At the mouth of a meat grinder a turning knife shears the meat against a perforated plate: this piece. It is a No. 8 plate, 63.5 mm across.

- The knife's four arms sweep a circle of 56 mm on the plate's rear face, at 359 rpm.
- The knife's stud ends in a 7.8 mm pin that runs in the plate's centre.
- The plate sits in a 63.8 mm recess. The recess's rim stands 5 mm in front of the knife's face, and a threaded ring, open to 54 mm, must press on the plate and not on the rim.
- A 3 mm pin at the bottom of the recess reaches in to 29.25 mm from the centre and must keep the plate from turning.
- It has to give ordinary mince, stay sharp, and bear regrinding and washing.
- Needed: 1,200 a year.

A shearing edge that is washed daily needs a stainless steel that hardens, so the plate is 420: laser cut, drilled, hardened to 50 HRC, then ground flat, since hardening warps it.

It is 6 mm thick. That stands 1 mm proud of the rim, so the ring presses on the plate, and the same 1 mm is what regrinding may use up.

There are 54 holes of 4.5 mm in three rings, on circles of 26, 38 and 50 mm. Together they open about 860 mm², and at least 1.5 mm of steel stays between them. The outer ring reaches 54.5 mm: inside the knife's sweep, so every hole is wiped, though the threaded ring shades the last 0.25 mm.

The centre hole is 8 mm, a running fit on the pin. A notch 4.6 mm wide and 3.3 mm deep in the edge drops over the locating pin.

The part in CadQuery (millimetres):

```python
"""Die."""

import cadquery as cq

DIE_D = 63.5
DIE_T = 6
DIE_PIN = 8

# circle diameter, number of holes, start angle
DIE_HOLE, DIE_HOLES = 4.5, [(26, 12, 0), (38, 18, 0), (50, 24, 7.5)]


def die_blank():
    return (
        cq.Workplane("XY")
        .circle(DIE_D / 2)
        .circle(DIE_PIN / 2)
        .extrude(DIE_T)
        .moveTo(0, -DIE_D / 2)
        .slot2D(2 + 4.6, 4.6, 90)
        .cutBlind(DIE_T)
    )


result = die_blank()
for d, n, start in DIE_HOLES:
    result = result.polarArray(d / 2, start, 360, n).circle(DIE_HOLE / 2).cutBlind(DIE_T)
```
